- Right half of an arm that moves a finger; its mirror half meets it on the plane Z 0. Three a product, 60,000 a year.
- Datum: the arm's driven pivot, X along the stub that drives it, Z along the pivot toward this half.
- Stub: 5 mm high and 6.5 mm wide, ending at X 28.8. The hub behind it needs 9.5 mm of radius.
- A spring catch on the stub's +Z side, 2.2 × 1.8 mm and 0.75 mm proud, stands at X 19. It must hold the arm at two lengths 4.5 mm apart, and be released with a pen.
- Elbow pivot: parallel to Z at (57.2, -51.6), a 3.14 mm post with a 5 mm head, clamping 13.4 mm across both halves. Under the head it has a knurl 1.4 mm long and 3.4 mm across the crests.
- A front link 6.3 mm wide, with an eye of 3.5 mm radius, swings 80° there.
- The arm carries up to 0.9 N m. Used indoors, by hand.

A curved hollow arm can't be cored in one piece, so it splits on its centre plane and this half is moulded lying flat. PC-ABS is tough and takes an ultrasonic weld.

From the stub the arm runs straight, turns through 87° at 39 mm radius and runs on to the elbow. The closed section is 9.8 × 9.1 mm with side walls of about 1.5 mm, and 0.9 N m gives it roughly 10 MPa.

The socket grips the stub on lands beside the side walls, 5.05 mm apart, and stays clear of the welded seam. Two windows at X 19 and 14.5 take the catch for the two lengths, and a ramp at the mouth presses it in.

At the elbow the half widens to 6.7 mm and forms one cheek of a fork, with 0.2 mm beside the front link. The post's knurl is pressed into this half, in a 3.2 mm bore. Three peg holes line it up with the other half for welding.

The model, in build123d:

```python
"""Long link right."""

import math
from build123d import *

DRAFT, LEAD_IN = 1, 0.3
CASE_HALF = 6.7
POST_BORE = 3.2
POST_CLEAR = POST_BORE + 0.05
PEG_D, PEG_HOLE, PEG_L = 1.4, 1.52, 1.8
STUB_L = 28.8
STUB_H = 5
STUB_HALF = 3.25
CATCH_AT, CATCH_L, CATCH_W, CATCH_H = 19, 2.2, 1.8, 0.75
LINK_ROOT, LINK_R, LINK_HALF = 9.9, 39, 4.9
LINK_IN, LINK_OUT = 4.4, 4.7  # depth of the section inside and outside its centre line
LINK_SEAM = 0.5  # half the width of the groove along the joint
LINK_ROOM_H, LINK_ROOM_HALF = STUB_H + 0.4, STUB_HALF + 0.1
SOCKET_H, SOCKET_LAND = STUB_H + 0.05, 1.1  # the stub bears on a land beside each side wall, and stands clear of the welded seams
SOCKET_END = STUB_L + 0.2  # both its walls run on straight into the arc, so that the stub bears out to its tip either way
RIDGE_Y, RIDGE_W, RIDGE_H = 3.8, 0.7, 0.35  # ridges on the other half only, which melt away in the weld
WINDOW_STEP = 4.5  # the second window lengthens the arm by this
CAP_BACK, PIN_INSET = 4.5, 4
LINK_ROOM_END = -CAP_BACK - 0.3
HOOD_Y, HOOD_R = 2.6, 7.5  # axis and radius of the cap, above the elbow pin
DRIVE_LINKS = {  # end of the straight, degrees of arc, straight on to the elbow pin, cap's length beyond the pin
    "long": (21.5, 87, 14.5, 18.5),
    "little": (21.5, 64, 5, 16.5),
    "thumb": (22.5, 32.5, 5.5, 12.5),
}


def outline(*corners):
    """A polygon; a corner's third number is its radius."""
    area = sum(a[0] * b[1] - a[1] * b[0] for a, b in zip(corners, corners[1:] + corners[:1]))
    with BuildSketch() as sketch:
        Polygon(*[c[:2] for c in (corners if area > 0 else corners[::-1])], align=None)
        for x, y, r in (c for c in corners if len(c) == 3):
            fillet(sketch.vertices().sort_by_distance((x, y, 0))[0], r)
    return sketch.sketch


def panel(x0, x1, y0, y1, r=0):
    return outline(*[(x, y, r) if r else (x, y) for x, y in ((x0, y0), (x1, y0), (x1, y1), (x0, y1))])


def discs(d, *centres):
    with BuildSketch() as sketch:
        with Locations(*(centres or [(0, 0)])):
            Circle(d / 2)
    return sketch.sketch


def rise(sketch, z0, z1, mode=Mode.ADD, lean=DRAFT, on=Location()):
    """Extrudes a sketch from level z0 to z1 of the frame "on", and drafts it so that it narrows on the way."""
    start, blocks = Plane((0, 0, z0), z_dir=(0, 0, z1 - z0)), []
    for face in sketch.faces():
        with BuildPart() as block:
            extrude(face.moved(Pos(0, 0, z0)), abs(z1 - z0), dir=start.z_dir)
            if lean:
                draft(block.faces().filter_by(lambda wall: abs(wall.normal_at().Z) < 0.5), start, lean)
        blocks.append(block.part.moved(on))
    return add(blocks, mode=mode)


def turned(*profile, mode=Mode.ADD, on=Location()):
    """Revolves a profile of (radius, z) about the Z axis of the frame "on"."""
    return revolve((on * Rot(90, 0, 0) * outline(*profile)).faces(), Axis(on.position, Plane(on).z_dir), mode=mode)


def lead_in(d, on):
    """Chamfers the mouth of a bore, which lies at the origin of "on" and faces its +Z."""
    r = d / 2
    turned((0, 0.1), (r + LEAD_IN + 0.1, 0.1), (r - 0.1, -LEAD_IN - 0.1), (0, -LEAD_IN - 0.1), mode=Mode.SUBTRACT, on=on)


def link_station(kind, arc, beyond=0):
    """A frame on a drive link's centre line, so far round its arc and so far beyond: X along it, Y outward."""
    return Pos(DRIVE_LINKS[kind][0], -LINK_R) * Rot(0, 0, -arc) * Pos(beyond, LINK_R)


def elbow_frame(kind):
    _, arc, run, _ = DRIVE_LINKS[kind]
    return link_station(kind, arc, run) * Pos(0, -PIN_INSET)


def link_sweep(kind, section, start, stop, mode):
    """Carries a section, drawn as (outward, sideways), from the link's root round the arc toward the elbow."""
    straight, arc, run, _ = DRIVE_LINKS[kind]
    across = Plane.YZ.location
    with BuildPart() as bar:
        rise(section, start, straight, lean=0, on=across)
        revolve((link_station(kind, 0) * across * section).faces(), Axis((straight, -LINK_R, 0), (0, 0, -1)), arc)
        rise(section, 0, run + stop, lean=0, on=link_station(kind, arc) * across)
    return add(bar.part, mode=mode)


def link_section():
    lean = LINK_HALF * math.tan(math.radians(DRAFT))
    with BuildSketch() as section:
        with BuildLine():
            Polyline((2.3, LINK_HALF), (0.6 - LINK_IN, LINK_HALF), (lean - LINK_IN, LINK_HALF - 0.5),
                     (-LINK_IN, 0), (LINK_OUT - 0.4, 0), (LINK_OUT, LINK_SEAM))
            ThreePointArc((LINK_OUT, LINK_SEAM), (4.1, 3), (2.3, LINK_HALF))
        make_face()
    return section.sketch


def link_room(kind):
    """The hollow of a link's half, which begins with the socket."""
    y, land, step = LINK_ROOM_H / 2, SOCKET_H / 2, LINK_ROOM_HALF - SOCKET_LAND
    edge = [(y, 0), (y - 0.04, step - 0.3), (land, step), (land - 0.02, LINK_ROOM_HALF)]
    section = outline(*edge, *((-across, z) for across, z in edge[::-1]))
    with BuildPart() as room:
        link_sweep(kind, section, LINK_ROOT, LINK_ROOM_END, Mode.ADD)
        rise(panel(0, SOCKET_END, -6, 6), 0, CASE_HALF, Mode.SUBTRACT, -DRAFT)
        rise(section, LINK_ROOT, SOCKET_END + 0.2, lean=0, on=Plane.YZ.location)
    return room.part


def link_pegs(kind):
    arc = DRIVE_LINKS[kind][1]
    return [link_station(kind, a) for a in ((16, 48, 80) if kind == "long" else (16, arc - 6))]


def cap_outline(kind):
    """The cap seen from the side: its lower edge runs from the pin out to the beak."""
    tip = DRIVE_LINKS[kind][3]
    return outline((-CAP_BACK, 12), (-CAP_BACK, 2.5), (1 - CAP_BACK, -3.2, 2.5), (3, -3.2, 2.5),
                   (0.8 * tip, -0.4), (0.84 * tip, 1.4), (tip + 1, 1.4), (tip + 1, 12))


def fork_outline(kind):
    """The room in the cap in which the front link swings."""
    tip = DRIVE_LINKS[kind][3]
    return outline((-CAP_BACK - 1, -6), (-CAP_BACK - 1, -1), (-3.7, -0.4), (-3.7, 6.4, 1), (0.4 * tip, 6.4, 3),
                   (0.68 * tip, 4.6), (0.8 * tip, HOOD_Y - 0.1), (tip + 1, HOOD_Y - 0.1), (tip + 1, -6))


def catch_ramp():
    """The lead-in at the socket's mouth that presses the stub's catch in."""
    low, half = LINK_ROOM_HALF - 0.1, CATCH_W / 2 + 0.15
    with BuildPart() as ramp:
        rise(outline((LINK_ROOT, low), (LINK_ROOT + 2.2, low), (LINK_ROOT, low + CATCH_H + 0.2)), -half, half, lean=0, on=Rot(90, 0, 0))
    return ramp.part


kind = "long"
side = 1

tip, elbow = DRIVE_LINKS[kind][3], elbow_frame(kind)
with BuildSketch() as hood:
    with BuildLine():
        Spline((-CAP_BACK - 0.5, HOOD_R - 0.7), (0.2 * tip, HOOD_R), (0.62 * tip, 0.9 * HOOD_R),
               (0.9 * tip, 0.55 * HOOD_R), (tip, 0), tangents=((1, 0.2), (0, -1)))
        Polyline((tip, 0), (-CAP_BACK - 0.5, 0), (-CAP_BACK - 0.5, HOOD_R - 0.7))
    make_face()
hood_on = elbow * Pos(0, HOOD_Y)
seam = panel(-CAP_BACK - 0.5, tip + 1, -0.3, HOOD_R + 1) - Pos(-0.4, -0.4) * hood.sketch  # the groove runs on over the cap
with BuildPart() as half:
    revolve((hood_on * hood.sketch).faces(), Axis(hood_on.position, Plane(hood_on).x_dir), 90)
    rise(hood.sketch, 0, 7, lean=0, on=hood_on * Rot(90, 0, 0))
    rise(cap_outline(kind), 0, CASE_HALF, Mode.INTERSECT, on=elbow)
    rise(seam, 0, LINK_SEAM - 0.1, Mode.SUBTRACT, 0, hood_on)
    link_sweep(kind, link_section(), LINK_ROOT, 0.5 - CAP_BACK, Mode.ADD)
    add(link_room(kind), mode=Mode.SUBTRACT)
    rise(fork_outline(kind), 0, LINK_ROOM_HALF, Mode.SUBTRACT, on=elbow)
    for at in link_pegs(kind):
        rise(panel(-1.5, 1.5, -3.2, 3.2), LINK_ROOM_HALF, 0, on=at)
        if side > 0:
            rise(discs(PEG_HOLE), 0, PEG_L + 0.5, Mode.SUBTRACT, 0, at)
        else:
            rise(discs(PEG_D), 0, -PEG_L, lean=3, on=at)
    rise(panel(0, LINK_ROOT, -6, 6), 0, CASE_HALF, Mode.SUBTRACT, -DRAFT)
    for x in (CATCH_AT, CATCH_AT - WINDOW_STEP) if side > 0 else ():
        rise(panel(x - CATCH_L / 2 - 0.1, x + CATCH_L / 2 + 0.1, -CATCH_W / 2 - 0.15, CATCH_W / 2 + 0.15),
             LINK_HALF, LINK_ROOM_HALF, Mode.SUBTRACT)
    rise(discs(POST_BORE if side > 0 else POST_CLEAR), 0, CASE_HALF, Mode.SUBTRACT, 0, elbow)
    if side > 0:
        add(catch_ramp(), mode=Mode.SUBTRACT)
        lead_in(POST_BORE, elbow * Pos(0, 0, CASE_HALF))
    else:
        for y in (-RIDGE_Y, RIDGE_Y):
            link_sweep(kind, outline((y - RIDGE_W / 2, 0), (y, -RIDGE_H), (y + RIDGE_W / 2, 0)), LINK_ROOT + 0.5, LINK_ROOM_END, Mode.ADD)
        mirror(about=Plane.XY, mode=Mode.REPLACE)

result = half.part
```
